This is the top cover of a driverless pallet truck, which also carries the devices that people look at or reach for. Sizes are in mm from the truck's centre line (x), front (y) and floor (z).

- It rests on the 10 thick top edges of two welded uprights at x = ±240, z = 898. Each has M5 threads at y = 190, 380 and 570. The frame's width strays 3 each way.
- It closes over a front panel (top edge at y = 0, z = 764, 386 wide), two slanting corner panels (top edges from x = ±221, y = 41, z = 804 to x = ±512, y = 165, z = 839), side panels (x = ±515, z = 840) and a rear wall at y = 640.
- It carries a display with an M52 collar that a standing person can read, and an M22 aerial that needs metal around its foot.
- On each side it carries an M22 beacon and an M22 stop button, the button with a label plate on three M4 screws.
- It is used indoors; 20 a year.

The roof has to drop from 900 mm at the top to lower covers on three sides, and present its devices at useful angles. Flat facets do both without a press tool, which 20 a year wouldn't pay for.

It is one 2 mm DC01 sheet, laser cut and powder coated. Five facets fold down from the flat top, each on its own bend, and the joints between neighbouring facets stay open as narrow seams. The front facet slopes at 46 degrees, so the display faces a standing person. The side facets slope at 31 degrees and turn the stop buttons outward. The aerial sits on the flat top, with steel all round it.

Devices get 22.3 and 52.5 mm holes. The label plates' screws get 5.4 mm holes for pressed-in M4 nuts, as 2 mm sheet is thin for a thread. The six fixing holes are slots, 12 x 5.5 mm across the truck, which take up the frame's 3 mm.

CAD program (build123d, mm):

```python
"""Roof."""

from collections import defaultdict
from math import radians, tan
from build123d import *

HALF = 515
BACK = 640
TOP = 900
SKIN = 2
ROOF_NOSE, ROOF_BROW, ROOF_SHOULDER = (191, -1, 767), (270, 127, TOP), (417, 176, TOP)
EAVE_Z, BROW_END_Z = 842, 801
COVER_SLOT = 12  # the welded frame's width strays 3 each way
STOP_SCREWS = [(-66, 20), (32, -9), (32, 20)]
PANEL_HOLE, DISPLAY_HOLE = 22.3, 52.5  # IEC 60947-5-1 D22; M52 collar
PLATE = 10
TOWER_X = 235
CLEAR = {3: 3.4, 4: 4.5, 5: 5.5, 6: 6.6, 8: 9, 10: 11}  # ISO 273
CLINCH = {4: (5.4, 7.9, 2), 6: (8.7, 11, 4)}  # self-clinching nuts: hole, body, height
RIGHT = (1, 0, 0)
AFT = (0, 1, 0)
UP = (0, 0, 1)
UNDER = (Align.CENTER, Align.CENTER, Align.MAX)


def seat(point, way):
    """The place of a screw or fitting whose head looks that way."""
    return Plane(point, x_dir=AFT if abs(Vector(way).X) > 0.99 else Vector(RIGHT) - Vector(way) * Vector(way).X, z_dir=way).location


def twin(place):
    """The same place on the other side of the truck."""
    p = Plane(place)
    return Plane((-p.origin.X, p.origin.Y, p.origin.Z), (p.x_dir.X, -p.x_dir.Y, -p.x_dir.Z), (-p.z_dir.X, p.z_dir.Y, p.z_dir.Z)).location


def both(*places):
    return [*places, *map(twin, places)]


def spots(frame, points, z=0):
    return [frame * Pos(x, y, z) for x, y in points]


def mirrored(half):
    return [*half, *[(-p[0], *p[1:]) for p in reversed(half)]]


def through(a, b, c):
    return Plane(a, z_dir=(Vector(b) - Vector(a)).cross(Vector(c) - Vector(a)))


def onto(plane, point, way):
    """Where the line from a point meets a plane."""
    point, way = Vector(point), Vector(way)
    return point + way * ((plane.origin - point).dot(plane.z_dir) / way.dot(plane.z_dir))


ROOF_RISE = Vector(ROOF_BROW) - Vector(ROOF_NOSE)
ROOF_FRONT = seat((0, ROOF_NOSE[1], ROOF_NOSE[2]), Vector(0, -ROOF_RISE.Z, ROOF_RISE.Y).normalized())
ROOF_SIDE = Plane((HALF, 0, EAVE_Z), AFT, (TOP - EAVE_Z, 0, HALF - ROOF_SHOULDER[0])).location
DISPLAY = ROOF_FRONT * Pos(0, 96)
BEACON = ROOF_SIDE * Pos(245, 56)
STOP_PLATE = ROOF_SIDE * Pos(575, 50)
ANTENNA = Pos(0, 447, TOP)
STOP_PLATE_SEATS = spots(STOP_PLATE, STOP_SCREWS, SKIN)
ROOF_SEATS = [Pos(TOWER_X + PLATE / 2, y, TOP) for y in (190, 380, 570)]


def outline(points, radius=0, mode=Mode.ADD):
    """A polygon in the open sketch, with rounded corners."""
    with BuildSketch() as shape:
        Polygon(*[tuple(p)[:2] for p in points], align=None)
        if radius:
            fillet(shape.vertices(), radius)
    face = shape.face()
    add(face if face.normal_at().Z > 0 else -face, mode=mode)


def holes(seats, d, depth, frame=Location()):
    """Round holes down from seats, in a piece that stands at frame."""
    with Locations(*[frame.inverse() * s for s in seats]):
        Cylinder(d / 2, depth, align=UNDER, mode=Mode.SUBTRACT)


def slots(seats, size, depth, frame=Location(), radius=0):
    """Slots along the seats' X, or windows with this corner radius, in a piece that stands at frame."""
    with BuildSketch(*[Plane(frame.inverse() * s) for s in seats]) as shapes:
        RectangleRounded(*size, radius) if radius else SlotOverall(*size)
    extrude(shapes.sketch, amount=-depth, mode=Mode.SUBTRACT)


def fold(t, r, outside, *walls, seam=0.6):
    """Sheet metal from the corners of its outer faces; the first looks toward outside. Each wall hangs on the
    first one that it meets by a bend of inner radius r; its other shared edges are seams."""
    walls = [[Vector(p) for p in wall] for wall in walls]
    edges = lambda wall: list(zip(wall, wall[1:] + wall[:1]))
    normal = lambda wall: sum((a.cross(b) for a, b in edges(wall)), Vector()).normalized()
    if normal(walls[0]).dot(Vector(outside)) < 0:
        walls[0].reverse()

    def shared(one, other):
        for i, (a, b) in enumerate(edges(one)):
            way = (b - a).normalized()
            for j, (c, d) in enumerate(edges(other)):
                start, end = (c - a).dot(way), (d - a).dot(way)
                if max((p - a).cross(way).length for p in (c, d)) < 1e-4 and min(max(start, end), (b - a).length) - max(min(start, end), 0) > 1:
                    return i, j, start < end

    setback, bends = defaultdict(float), []
    for k, wall in enumerate(walls):
        for rank, m in enumerate(m for m in range(k) if shared(walls[m], wall)):
            if shared(walls[m], wall)[2]:
                wall.reverse()
            i, j, _ = shared(walls[m], wall)
            (a, b), n, n2 = edges(walls[m])[i], normal(walls[m]), normal(wall)
            angle, convex = n.get_angle(n2), (b - a).cross(n).dot(n2) > 0
            setback[m, i] = setback[k, j] = (t * convex + (0 if rank else r)) * tan(radians(angle / 2)) + (seam / 2 if rank else 0)
            if not rank:
                bends.append((m, i, k, j, angle, convex))
    flats = []
    for k, wall in enumerate(walls):
        n, ways = normal(wall), [(b - a).normalized() for a, b in edges(wall)]
        lines = [Plane(a + n.cross(w) * setback[k, i], z_dir=n.cross(w)) for i, (a, w) in enumerate(zip(wall, ways))]
        flats.append([onto(lines[i], lines[i - 1].origin, ways[i - 1]) for i in range(len(wall))])
        plane = Plane(wall[0], ways[0], n)
        with BuildSketch(plane) as face:
            outline([plane.to_local_coords(p) for p in flats[k]])
        extrude(face.sketch, amount=-t)
    for m, i, k, j, angle, convex in bends:
        (a, b), (c, d), n = edges(flats[m])[i], edges(flats[k])[j], normal(walls[m])
        way = (b - a).normalized()
        start, end = max(0, (d - a).dot(way)), min((b - a).length, (c - a).dot(way))
        with BuildSketch(Plane(a, way, way.cross(n))) as section:
            outline([(start, -t), (end, -t), (end, 0), (start, 0)])
        revolve(section.sketch, Axis(a - n * (r + t) if convex else a + n * r, n.cross(normal(walls[k]))), angle)


left = lambda wall: [(-p.X, p.Y, p.Z) for p in map(Vector, wall)]
brow_end = onto(Plane.XY.offset(BROW_END_Z), ROOF_NOSE, ROOF_RISE)
eave = onto(through(ROOF_BROW, ROOF_SHOULDER, brow_end), (HALF, 0, EAVE_Z), AFT)
ridge_end = (ROOF_SHOULDER[0], BACK, TOP)
corner, side = [ROOF_BROW, brow_end, eave, ROOF_SHOULDER], [ROOF_SHOULDER, eave, (HALF, BACK, EAVE_Z), ridge_end]
with BuildPart() as roof:
    fold(SKIN, SKIN, UP, mirrored([ROOF_BROW, ROOF_SHOULDER, ridge_end]), mirrored([ROOF_NOSE, ROOF_BROW]), corner, left(corner), side, left(side))
    holes([DISPLAY], DISPLAY_HOLE, SKIN)
    holes([ANTENNA, *both(BEACON, STOP_PLATE)], PANEL_HOLE, SKIN)
    holes(both(*STOP_PLATE_SEATS), CLINCH[4][0], 2 * SKIN)
    slots(both(*ROOF_SEATS), (COVER_SLOT, CLEAR[5]), SKIN)

result = roof.part
```
